At the top of a folding linkage, two links meet on one 10 mm pin. We need the block that sits on that pin and carries a clevis above it.

Datum: the pin's axis, midway along it; heights are above the axis.

- The links' ends are 32 mm wide together, plus a 1 mm bush flange each side. The flanged bushes are 10 × 12 × 7 mm. The links' shoulders reach 23.5 mm up.
- The clevis seats at 40 mm, on a 16 mm pilot 2 mm long, with four M4 screws at ±18 mm along the pin and ±15 mm across.
- Front and back faces lie at ±24 mm. The back takes a guide plate: M4 at ±13.5 mm across, 14.5 and 25 mm up. The front takes a label: M3, 14 mm left of centre, at −5 and 24 mm.

The clevis can bring 40 N·m, tipping along the pin. Outdoors; 100 a year.

The links need a slot, the clevis a solid deck, and the two bush seats must be in line. A block milled from solid 6061-T6 gives all three, with both seats reamed in one pass. It is painted.

The slot is 34.2 mm wide, 0.2 mm more than links and flanges, and leaves 6.9 mm cheeks for the bushes. It ends 28 mm up, 4.5 mm above the links' shoulders. That leaves a 12 mm deck, enough for blind M4 threads.

The tipping moment goes to the pin as a couple between the bushes, about 40 mm apart: 1.0 kN each, or 17 MPa on 10 × 6 mm of bush. At the clevis the hardest-pulled screws take about 470 N each, which the pilot spares from shear.

The block is 42 mm across. It ends 15 mm below the pin, with 8 mm radii on its lower corners.

CAD program (CadQuery, mm):

```python
"""Top block."""

import cadquery as cq

PITCH = {3: 0.5, 4: 0.7, 5: 0.8, 6: 1, 8: 1.25, 10: 1.5, 12: 1.75}  # ISO 261
lead_in = 0.5
bush_d = 12
bush_flange_t = 1
knuckle_w = 32
pivot_w, pivot_play = knuckle_w + 2 * bush_flange_t, 0.2
block_gap = pivot_w + pivot_play
top_w, top_half, top_drop, top_r, top_web, top_deck = 48, 21, 15, 8, 28, 40
level_screws = [(y, z) for y in (-13.5, 13.5) for z in (14.5, 25)]
label_y = -14
label_screws = (-5, 24)
clevis_pilot_d = 16
clevis_pilot_l = 2
clevis_screws = [(x, y) for x in (-18, 18) for y in (-15, 15)]


def core(size):
    return round(size - PITCH[size] + 0.001, 1)


def tapped(body, points, size, depth):
    """Blind threads in the deck, drilled two pitches deeper."""
    deck = (0, 0, top_deck)
    body = body.faces(">Z").workplane(origin=deck).pushPoints(points).hole(size, depth)
    return (
        body.faces(">Z").workplane(origin=deck)
        .pushPoints(points)
        .hole(core(size), depth + 2 * PITCH[size])
    )


block = (
    cq.Workplane("XY", origin=(0, 0, -top_drop))
    .box(top_w, 2 * top_half, top_deck + top_drop, centered=(True, True, False))
    .edges("|X and <Z")
    .fillet(top_r)
)
gap = cq.Workplane("XY", origin=(0, 0, top_web - top_w)).box(
    block_gap, 2 * top_half, top_w, centered=(True, True, False)
)
block = block.cut(gap)

block = (
    block.faces(">X").workplane(origin=(top_w / 2, 0, 0))
    .cskHole(bush_d, bush_d + lead_in, 90)
)

block = (
    block.faces(">Z").workplane(origin=(0, 0, top_deck))
    .hole(clevis_pilot_d, clevis_pilot_l + 1)
    .faces(">Z").edges("%CIRCLE")
    .chamfer(lead_in)
)
block = tapped(block, clevis_screws, 4, 9.2)

block = (
    block.faces(">X").workplane(origin=(top_w / 2, 0, 0))
    .pushPoints([(label_y, z) for z in label_screws])
    .hole(3, top_w / 2)
    .faces("<X").workplane(origin=(-top_w / 2, 0, 0))
    .pushPoints(level_screws)
    .hole(4, top_w / 2)
)

result = block
```
